- Closes the side of a forklift's lead-acid battery bay. It comes off to roll the battery out.
- Datum: x from the front wall's front face, z from the ground.
- Wall edges, each 12.7 mm wide, start at x = 0 and 351. They lie 9.5 mm inside the body's outer face and have M6 threads at x = 6.35 and 357.35, z = 480 and 930.
- A skirt flush with the body covers everything below z = 370, except for an opening from x = 12.7 to 351.
- Screw heads in that opening reach z = 270. The fixed panel above starts at z = 1,040, and it also runs down along the door's rear edge, from x = 365.7.
- With the door shut, half a battery plug, 80 x 45 mm, must come out just under z = 1,040, near the middle.
- Charging gas must leave at the top and fresh air enter low down.
- 60 a year; knocks from passing pallets.

The door should lie flush with the skirt and panels, and the wall edges sit 9.5 mm deep. Flat S355 plate of 9.53 mm fills that depth and resists knocks without folds or stiffeners. It weighs about 19 kg.

The upper part covers both wall edges. A narrower tongue drops into the skirt's opening with 2 mm at each side and ends at z = 273, 3 mm above the screw heads.

A notch 220 mm wide and 68 mm deep in the top edge lets the plug and its leads out to the charger. It is also a gas outlet. The battery's live leads are drawn over it at each charge: on a bare steel edge, broken by only 0.4 mm, they could chafe through and spark in the gas. So a U-shaped edge trim of EPDM rubber for 9.5 mm plate, 343 mm long, covers the notch's edge; at 3 mm thick it still leaves 214 x 65 mm for the plug. Its outer lip stands 3 mm proud of the door, where a pallet can catch it, so a torn or worn trim is replaced before the next charge. Three slots of 240 x 12 mm near the bottom admit air through about 85 cm2.

Four 6.6 mm holes match the M6 threads. The outline, notch and slots are cut in one pass; the edges are then broken by hand, the door is powder coated and the trim is glued on.

CAD program (CadQuery, mm):

```python
"""Battery door, drawn flat: x = 1155 is the front wall's front face, y is the height above the ground, and z = 0 is the door's outer face."""

import cadquery as cq

T10 = 9.53
T13 = 12.7
T19 = 19.05
T38 = 38.1
T102 = 101.6
CLEAR = {3: 3.4, 4: 4.5, 5: 5.5, 6: 6.6, 8: 9, 10: 11, 12: 13.5, 16: 17.5, 20: 22}
EDGE_BREAK, CORNER_R = 0.4, 2  # on the cut edges and outer corners that a hand meets
LEG_Z = 36
BODY_X = 1155
SKIRT_TOP = 370
BAY_X, MID_WALL_X, SHELF_Z = BODY_X + T13, 1506, 1040  # battery bay
BALLAST_Z, BAY_MID = LEG_Z + T19, (BAY_X + MID_WALL_X) / 2
BAY_FLOOR = BALLAST_Z + T102 + T38
DOOR_NOTCH = (220, 70)
RETAINER_H = 63.5
DOOR_SCREWS = [(x, z) for x in (BODY_X + T13 / 2, MID_WALL_X + T13 / 2) for z in (480, 930)]
ENGINE_X = MID_WALL_X + T13

low = BAY_FLOOR + RETAINER_H + 15  # 3 above the screw heads in the skirt's opening
panel = (
    cq.Workplane("XY")
    .moveTo(BODY_X, SKIRT_TOP + 2)
    .rect(ENGINE_X - BODY_X, SHELF_Z - SKIRT_TOP - 4, centered=False)
    .extrude(T10)
    .edges("|Z")
    .fillet(CORNER_R)
)
tongue = (
    cq.Workplane("XY")
    .moveTo(BAY_X + 2, low)
    .rect(MID_WALL_X - BAY_X - 4, SKIRT_TOP + 2 - low, centered=False)
    .extrude(T10)
    .edges("|Z and <Y")
    .fillet(CORNER_R)
)
# the battery's half of the plug comes out to the charger, and the charging gas leaves; a rubber trim, not drawn, covers the edge
notch = (
    cq.Workplane("XY")
    .moveTo(BAY_MID, SHELF_Z)
    .rect(DOOR_NOTCH[0], 2 * DOOR_NOTCH[1])
    .extrude(T10)
    .edges("|Z")
    .fillet(15)
)
# air inlets
inlets = cq.Workplane("XY").pushPoints([(BAY_MID, z) for z in (400, 425, 450)]).slot2D(240, 12).extrude(T10)
screw_holes = cq.Workplane("XY").pushPoints(DOOR_SCREWS).circle(CLEAR[6] / 2).extrude(T10)

door = panel.union(tongue).cut(notch).cut(inlets)
# the outline and the slots are broken on both sides, the screw holes stay sharp
door = door.faces("<Z or >Z").edges().chamfer(EDGE_BREAK).cut(screw_holes)

result = door
```
